The hand of a palletizing robot hangs on the end of the forearm and holds the drive that turns a 100 kg tool, at up to 8 m/s²; 300 are made a year, and its weight counts against the payload. From the wrist axis and the arm's middle plane, it straddles a forearm eye 156 wide on a 40 mm pin whose head and sleeve need 52 mm bores, under caps with 76 spigots. The tool axis stands vertically 240 ahead: on it a motor with a 130 square flange, a 110 spigot and four M8 on a 145 circle sits above a reducer with a 130 spigot 38 long and twelve M6 on a 145 circle, whose mounting face must lie 130 below the wrist axis, and a levelling rod pulls with 4.5 kN on a pin with a 30 × 30 shank, 268 ahead and 229 up, on a face at 145 that looks inward. Each cap is held by four M5 on a 92 circle, and the pin's length sets the ears' outer faces 134 to either side. The reducer takes its grease by an M6 nipple 76 ahead of the tool axis, with an M8 vent plug 76 behind it. A hose clip needs an M5 in the tray's rear face, 50 below the wrist axis and 21 to the right, and the gauge that zeroes the flange an 8 mm hole in the reducer's mounting face, 88 to the right of the tool axis.

Everything here rides at the arm's far end, so it is aluminium A356, sand-cast between an upper and a lower core and heat-treated to T6 before boring.

Motor and reducer share one axis. The motor stands on a face 17 below the wrist axis, and the reducer hangs in a drum of 192 under it, so the shaft drives straight down without a belt or bevel gears. A tray joins the drum to two ears, 164 apart inside and 268 outside, and pockets from below keep its walls thin.

The levelling rod pulls high above the tray and to one side. A post on the right ear carries its pin, and runs into the ear with a 20 mm radius, because the whole levelling moment turns that corner. I estimate 40 MPa there in work, and 97 at the drives' peak, against a yield of 165.

The model, in build123d:

```python
"""Wrist housing, in the arm's frame: X ahead, Y up, Z to the robot's right, from the wrist axis in the arm's middle plane."""

import math
from collections import namedtuple
from functools import cache
from build123d import *

NOSE = 240
LEVEL_UP = (268, 229)
DRAFT, STOCK, LEAD_IN, PAD_CORNER = 1.5, 3, 0.5, 8
CAST_BEVEL = 1.5
CAST_ROUND = 2
PITCH = {3: 0.5, 4: 0.7, 5: 0.8, 6: 1, 8: 1.25, 10: 1.5, 12: 1.75, 16: 2, 20: 2.5, 24: 3}
TAP_DRILL = {3: 2.5, 4: 3.3, 5: 4.2, 6: 5, 8: 6.8, 10: 8.5, 12: 10.2, 16: 14, 20: 17.5, 24: 21}
CLEAR = {3: 3.4, 4: 4.5, 5: 5.5, 6: 6.6, 8: 9, 10: 11, 12: 13.5, 16: 17.5, 20: 22, 24: 25}
HEAD_ROOM = {5: 10, 6: 11, 8: 15, 10: 18, 12: 20, 16: 26}
RING_LEAD = (1.1, 30)  # the lead-in of a bore that takes an O-ring: on the radius, degrees
SUNK_HEAD = 2.24  # ISO 10642 countersink, times the thread


def polar(radius, angle):
    return radius * math.cos(math.radians(angle)), radius * math.sin(math.radians(angle))


def circle(diameter, count, start=0):
    return [polar(diameter / 2, start + 360 * k / count) for k in range(count)]


Taper = namedtuple("Taper", "name bore od width cone cup corner roller count angle lean apex reach grams")  # ISO 355
Seal = namedtuple("Seal", "shaft od width")  # ISO 6194
Nut = namedtuple("Nut", "name d pitch od height")  # ISO 2982
Pivot = namedtuple("Pivot", "bearing seal nut eye")  # eye: half the width of the link that holds the bearings
Cap = namedtuple("Cap", "d thick spigot screw screw_length pcd count")
B32008 = Taper("32008", 40, 68, 19, 19, 14.5, 1, 6.6, 22, 13.86, 12.36, -114.3, 126.16, (89, 181))
WRIST_PIVOT = Pivot(B32008, Seal(50, 68, 8), Nut("KM 8", 40, 1.5, 58, 9), 78)
FORK_GAP = 4  # between an eye and each ear of its fork
WRIST_EAR = 134
PIN_FLANGE, PIN_SINK, NUT_SINK = 6, 2.5, 5  # a pin's flange; how far flange and nut lie under the ear's face
PIN_STEP = 2
ELBOW_CAP = Cap(156, 8, 94, 6, 16, 130, 6)
PIVOT_CAP = Cap(108, 8, 76, 5, 16, 92, 4)
LINK_SHANK = 30
LINK_SEAT = 30
LINK_SCREW = 10
LINK_GRIP = 46
Motor = namedtuple("Motor", "flange length body spigot pcd screw shaft shaft_length key encoder rated peak rpm")
WRIST_MOTOR = Motor(130, 166, 120, 110, 145, 8, 22, 45, (6, 6, 28), 60, 8.3, 23.3, 3000)
MOTOR_SPIGOT = 4
DRUM_END = -130
WRIST_BODY = 130
WRIST_CASE_HOLES = circle(145, 12, 15)
WRIST_SPIGOT = 38
WRIST_PORTS = [(76, 0), (-76, 0)]
BOSS_R = 42
UPPER_ROD_FACE = 145
BOSS_BACK = 200
TRAY_TOP, TRAY_BOTTOM, TRAY_FRONT, TRAY_REAR, TRAY_LEFT, TRAY_RIGHT, WRIST_R = -20, -80, 338, 128, 128, 160, 58
DRUM_D, WRIST_PAD = 192, -17
POST, POST_IN = [(150, -60), (324, -60), (330, 174), (212, 174), (150, 80)], 128
POST_COVE = 20  # the radius by which the post runs into the right ear
CLIP_AT = (-50, 21)
DRUM_MASTER = (88, 8)  # radius and size of the hole for the flange's zeroing gauge
TRAY_RIBS = [(TRAY_FRONT - 10, -72, 22), (TRAY_FRONT - 10, 124, 22)]  # down the tray's front: place, width
POST_FACET = [(221, 115), (286, 115), (286, 164), (221, 164)]  # raised on the post's inner face
EAR_FACET = [(54, -15), (168, -38), (236, -38), (236, -74), (54, -74)]  # raised on the left ear, under its crease
SLOPE, BOTH = math.tan(math.radians(DRAFT)), (-1, 1)
Cut = namedtuple("Cut", "kind name face points d depth lead mouth", defaults=[(LEAD_IN, 45), 0])


def side(x, y, z, out=None, turn=0):
    """The plane of a face that looks along Z, away from the arm's middle unless out says otherwise."""
    return Plane((x, y, z), x_dir=(*polar(1, turn), 0), z_dir=(0, 0, out or math.copysign(1, z)))


def level(x, y, z, out):
    """The plane of a face that looks up (1) or down (-1) in the arm's frame."""
    return Plane((x, y, z), x_dir=(1, 0, 0), z_dir=(0, out, 0))


def faced(name, face, d, high=8, points=((0, 0),)):
    """A round face, cleared of what stands up to high above it."""
    return Cut("face", name, face, points, d, high)


def planed(name, face, size, high=8):
    """A pad, planed all over."""
    return Cut("plane", name, face, [(0, 0)], size, high)


def bored(name, face, d, depth, points=((0, 0),)):
    return Cut("bore", name, face, points, d, depth)


def seat(name, face, d, depth, lead=(LEAD_IN, 45)):
    """A finished bore, IT7, with a lead-in."""
    return Cut("seat", name, face, [(0, 0)], d, depth, lead)


def drilled(name, face, points, d, depth):
    return Cut("drill", name, face, points, d, depth)


def reamed(name, face, points, d, depth):
    return Cut("ream", name, face, points, d, depth)


def tapped(name, face, points, d, depth):
    return Cut("tap", name, face, points, d, depth)


def pilot_depth(cut):
    """Depth of the drilled hole under a thread or a reamed hole."""
    return cut.depth + (3 * PITCH[cut.d] if cut.kind == "tap" else 0.3)


def pilot_size(cut):
    return TAP_DRILL[cut.d] if cut.kind == "tap" else round(cut.d - 0.2, 1)


def point_length(d):
    return d / 2 / math.tan(math.radians(59))


def turned(*outline):
    """A solid of revolution about Z from (radius, z) corners; a third number rounds that corner."""
    with BuildPart() as body:
        revolve(Plane.XZ * shape(*outline), axis=Axis.Z)
    return body.part


def shape(*outline):
    """A sketch from (x, y) corners; a third number rounds that corner."""
    with BuildSketch() as sketch:
        points = [p[:2] for p in outline]
        Polygon(*points[::1 if sum(a[0] * b[1] - a[1] * b[0] for a, b in zip(points, points[1:] + points[:1])) > 0 else -1], align=None)
        for x, y, radius in (p for p in outline if len(p) > 2):
            fillet(sketch.vertices().sort_by_distance((x, y, 0))[0], radius)
    return sketch.sketch


def oblong(long, wide, corner):
    with BuildSketch() as sketch:
        RectangleRounded(long, wide, corner)
    return sketch.sketch


def cutter(cut):
    """The room that one machined feature leaves, hanging from its face."""
    if cut.kind == "plane":
        return slab(oblong(*cut.d, PAD_CORNER), 0, cut.depth, draft=0)
    if cut.kind == "groove":
        long, wide, corner, width = cut.d
        return slab(oblong(long + width, wide + width, corner + width / 2) - oblong(long - width, wide - width, corner - width / 2), -cut.depth, 0, draft=0)
    r, deep, over = cut.d / 2, -cut.depth, 0.5
    if cut.kind == "face":
        return turned((0, 0), (r, 0), (r, cut.depth), (0, cut.depth))
    if cut.kind == "bore":
        return turned((0, over), (r, over), (r, deep), (0, deep))
    if cut.kind == "seat":
        wide, angle = cut.lead
        return turned((0, 0), (r + wide, 0), (r, -wide / math.tan(math.radians(angle))), (r, deep), (0, deep))
    if cut.kind == "sink":
        hole, head = CLEAR[cut.d] / 2, SUNK_HEAD * r
        return turned((0, 1), (head + 1, 1), (hole, hole - head), (hole, deep), (0, deep - point_length(2 * hole)))
    mouth = [(0, 1.5), (cut.mouth / 2 + 1.5, 1.5), (r, r - cut.mouth / 2)] if cut.mouth else [(0, over), (r, over)]
    if cut.kind == "drill":
        return turned(*mouth, (r, deep), (0, deep - point_length(cut.d)))
    core, floor = pilot_size(cut) / 2, -pilot_depth(cut)
    return turned(*mouth, (r, deep), (core, deep), (core, floor), (0, floor - point_length(2 * core)))


def machine(cuts):
    """Takes the machined features off the part that is being built."""
    groups = [[cut] for cut in cuts if cut.kind == "plane"] + [[cut for cut in cuts if cut.kind in kinds]
                                                               for kinds in ("face", "bore", "seat", "drill groove sink", "ream tap")]
    for group in filter(None, groups):
        add([cut.face * Pos(x, y) * room for cut in group for room in [cutter(cut)] for x, y in cut.points], mode=Mode.SUBTRACT)


def barrel(x, y, r, z0, z1, edge=4, parting=0, bevels=(), turn=0):
    """A round boss along Z, r at its thinner end, drafted away from the parting. Its ends are rounded; those that are faced (-1, 1) have a bevel."""
    far, bevel = max(abs(z0 - parting), abs(z1 - parting)), STOCK + CAST_BEVEL
    wide = lambda z: r + (far - abs(z - parting)) * SLOPE
    ridge = [(wide(parting), parting)] if z0 < parting < z1 else []
    low, high = ([(wide(z - way * bevel), z - way * bevel), (wide(z) - bevel, z)][::way] if way in bevels else [(wide(z), z, edge)]
                 for z, way in ((z0, -1), (z1, 1)))
    return Pos(x, y) * Rot(0, 0, turn) * turned((0, z0), *low, *ridge, *high, (0, z1))


def slab(outline, z0, z1, edge=0, parting=0, draft=DRAFT):
    """A sketch drawn out from z0 to z1, drafted away from the parting, with the edges of both faces rounded."""
    with BuildPart() as body:
        start = min(max(parting, z0), z1)
        for z in (z0, z1):
            if z != start:
                extrude(Pos(0, 0, start) * outline, amount=abs(z - start), dir=(0, 0, z - start), taper=draft)
        if edge:
            fillet(body.edges().group_by(Axis.Z)[0] + body.edges().group_by(Axis.Z)[-1], edge)
    return body.part


def raised_pad(outline, root, face, foot=0, draft=DRAFT):
    """A pad from its root to its face, with stock and a bevel there; foot rounds the edge of a root that overhangs."""
    top = face + math.copysign(STOCK, face - root)
    with BuildPart() as body:
        add(slab(outline, *sorted((root, top)), draft=draft))
        chamfer(body.edges().group_by(Axis.Z)[-(face > root)], STOCK + CAST_BEVEL)
        if foot:
            fillet(body.edges().group_by(Axis.Z)[-(face < root)], foot)
    return body.part


def open_up(builder, room, radius=CAST_ROUND):
    """Takes a room off the casting that is being built, and rounds its rim."""
    add(room, mode=Mode.SUBTRACT)
    fillet(builder.edges(Select.NEW), radius)


def cored(x, y, d, half):
    """A cored hole along Z."""
    return Pos(x, y) * turned((0, -half), (d / 2, -half), (d / 2, half), (0, half))


def cap_holes(face, cap):
    return tapped("cap screws", face, circle(cap.pcd, cap.count, 90), cap.screw, cap.screw_length - cap.thick + 3)


def fork_cuts(name, pivot, ear, cap, x, y, r):
    """A fork whose left ear grips the pin's head and whose right ear grips the sleeve's, under the nut."""
    cuts = []
    for out, sink in ((-1, PIN_SINK + PIN_FLANGE), (1, NUT_SINK + pivot.nut.height + 2)):
        face = side(x, y, out * ear)
        cuts += [faced(f"{name} face", face, 2 * r + 10), bored(f"{name} counterbore", face, cap.spigot, sink),
                 seat(f"{name} bore", face.offset(-sink), pivot.seal.shaft + PIN_STEP, ear - pivot.eye - sink)]
        if cap is not ELBOW_CAP or out < 0:
            cuts.append(cap_holes(face, cap))
    return cuts


def boss_cuts(name, face, length, grip=LINK_GRIP):
    """A boss that carries an overhung pin, drawn in by a screw from behind, whose head bears at grip."""
    back = Plane(face.origin - face.z_dir * length, x_dir=face.x_dir, z_dir=-face.z_dir)
    return [faced(f"{name} face", face, 2 * BOSS_R + 10), seat(f"{name} bore", face, LINK_SHANK, LINK_SEAT + 1),
            drilled(f"{name} screw hole", face.offset(-LINK_SEAT - 1), [(0, 0)], CLEAR[LINK_SCREW], grip - LINK_SEAT + 2),
            *[bored(f"{name} screw head", back, HEAD_ROOM[LINK_SCREW], length - grip)] * (length > grip)]


def motor_cuts(face, motor, depth):
    return [seat("motor spigot", face, motor.spigot, MOTOR_SPIGOT + 1), tapped("motor screws", face, circle(motor.pcd, 4, 45), motor.screw, depth)]


def grease_cuts(face, ports, depth):
    return [drilled("grease ways", face, ports, TAP_DRILL[6], depth), tapped("grease nipple", face, ports[:1], 6, 9),
            tapped("vent", face, ports[1:], 8, 11)]


@cache
def wrist_form():
    with BuildPart() as form:
        ear = shape((-40, -34), (50, TRAY_BOTTOM - 3, 12), (250, TRAY_BOTTOM - 3, 5), (262, TRAY_TOP - 6, 8), (92, 46, 30), (0, WRIST_R - 4))
        add(slab(ear, -TRAY_LEFT, TRAY_LEFT + 1, 4, draft=1))
        add(slab(shape(*[(*p, 10) for p in POST]), POST_IN - 6, TRAY_RIGHT - 4, 5, draft=0))
        fillet(form.edges(Select.NEW), POST_COVE)
        plan = shape((TRAY_REAR, -TRAY_RIGHT, 10), (TRAY_FRONT - 6, -TRAY_RIGHT, 14), (TRAY_FRONT, 0), (TRAY_FRONT - 4, TRAY_LEFT - 5, 46),
                     (TRAY_REAR, TRAY_LEFT - 5))
        add(level(0, TRAY_BOTTOM, 0, 1) * slab(plan, 0, TRAY_TOP - TRAY_BOTTOM, 8, draft=0))
        add(barrel(0, 0, WRIST_R, -WRIST_EAR - STOCK, WRIST_EAR + STOCK, bevels=BOTH))
        x, y = LEVEL_UP
        add(slab(shape((x - 44, y - 110, 12), (x + 40, y - 110, 12), (x + 34, y), (x - 34, y)), UPPER_ROD_FACE + 2, TRAY_RIGHT + 12, 4, draft=0))
        add(barrel(x, y, BOSS_R, UPPER_ROD_FACE - STOCK, BOSS_BACK, parting=UPPER_ROD_FACE - STOCK, bevels=[-1]))
        add(level(NOSE, 0, 0, 1) * turned((0, DRUM_END - STOCK), (DRUM_D / 2 - STOCK - CAST_BEVEL, DRUM_END - STOCK), (DRUM_D / 2, DRUM_END + CAST_BEVEL),
                                          (DRUM_D / 2, TRAY_BOTTOM + 4), (0, TRAY_BOTTOM + 4)))
        for x, z, wide in TRAY_RIBS:
            add(level(x, TRAY_BOTTOM + 5, z, 1) * slab(oblong(30, wide, 6), 0, TRAY_TOP - TRAY_BOTTOM - 8, 3, draft=0))
        add(slab(shape(*[(*p, 6) for p in POST_FACET]), POST_IN - 9, POST_IN, 2, draft=0))
        add(slab(shape(*[(*p, 6) for p in EAR_FACET]), -TRAY_LEFT - 2, 6 - TRAY_LEFT, 1.5))
    return form.part


@cache
def wrist_rooms():
    """The fork, the pin's hole, the reducer's room with the way for the motor's shaft, its bays under the grease ports, and the pockets under the tray."""
    fork = shape((-90, -110), (TRAY_REAR + 4, -110), (TRAY_REAR + 4, TRAY_TOP + 1), (300, TRAY_TOP + 1), (300, 100), (-90, 100))
    r = WRIST_BODY / 2 - STOCK
    drum = level(NOSE, 0, 0, 1) * turned((0, DRUM_END - 30), (r, DRUM_END - 30), (r, TRAY_TOP - 22, 12), (24, TRAY_TOP - 22), (24, TRAY_TOP + 30),
                                         (0, TRAY_TOP + 30))
    bays = level(NOSE, TRAY_TOP - 40, 0, 1) * slab(oblong(2 * WRIST_PORTS[0][0] + 16, 22, 10), 0, 18, draft=0)
    with BuildSketch() as plan:
        add(shape((TRAY_REAR + 18, 14 - TRAY_RIGHT), (TRAY_FRONT - 20, 14 - TRAY_RIGHT), (TRAY_FRONT - 20, 0), (NOSE, 0), (NOSE, TRAY_LEFT - 15),
                  (TRAY_REAR + 18, TRAY_LEFT - 15)))
        with Locations((NOSE, 0)):
            Circle(DRUM_D / 2 + 2, mode=Mode.SUBTRACT)
        fillet(plan.vertices(), 5)
    with BuildPart() as pockets:
        extrude(level(0, TRAY_BOTTOM - 10, 0, 1) * plan.sketch, amount=TRAY_TOP - TRAY_BOTTOM - 4)
    return slab(fork, -WRIST_PIVOT.eye - FORK_GAP, WRIST_PIVOT.eye + FORK_GAP, 6,
                draft=0), cored(0, 0, WRIST_PIVOT.seal.shaft - 2 * STOCK, 160), drum, bays, pockets.part


@cache
def wrist_casting():
    fork, *cored_out, pockets = wrist_rooms()
    with BuildPart() as casting:
        add(wrist_form())
        open_up(casting, fork)
        open_up(casting, pockets, CAST_ROUND / 2)
        add(level(NOSE, 0, 0, 1) * raised_pad(oblong(WRIST_MOTOR.flange + 42, WRIST_MOTOR.flange + 8, 14), TRAY_TOP - 6, WRIST_PAD, draft=0))
        add(cored_out, mode=Mode.SUBTRACT)
    return casting.part


WRIST_MOTOR_FACE, DRUM_FACE = level(NOSE, WRIST_PAD, 0, 1), level(NOSE, DRUM_END, 0, -1)
CLIP_FACE = Plane((TRAY_REAR + 4, *CLIP_AT), x_dir=(0, 0, 1), z_dir=(-1, 0, 0))
WRIST_CUTS = [*fork_cuts("pivot", WRIST_PIVOT, WRIST_EAR, PIVOT_CAP, 0, 0, WRIST_R),
              *boss_cuts("upper rod pin", side(*LEVEL_UP, UPPER_ROD_FACE, -1), BOSS_BACK - UPPER_ROD_FACE),
              planed("motor face", WRIST_MOTOR_FACE, (WRIST_MOTOR.flange + 46, WRIST_MOTOR.flange + 12)), *motor_cuts(WRIST_MOTOR_FACE, WRIST_MOTOR, 17),
              *grease_cuts(WRIST_MOTOR_FACE, WRIST_PORTS, 28), tapped("clip screw", CLIP_FACE, [(0, 0)], 5, 10),
              faced("drum face", DRUM_FACE, DRUM_D + 10), seat("reducer seat", DRUM_FACE, WRIST_BODY, WRIST_SPIGOT + 2, RING_LEAD),
              reamed("zeroing hole", DRUM_FACE, [(0, DRUM_MASTER[0])], DRUM_MASTER[1], 12),
              tapped("reducer screws", DRUM_FACE, WRIST_CASE_HOLES, 6, 18)]

with BuildPart() as housing:
    add(wrist_casting())
    machine(WRIST_CUTS)

result = housing.part
```
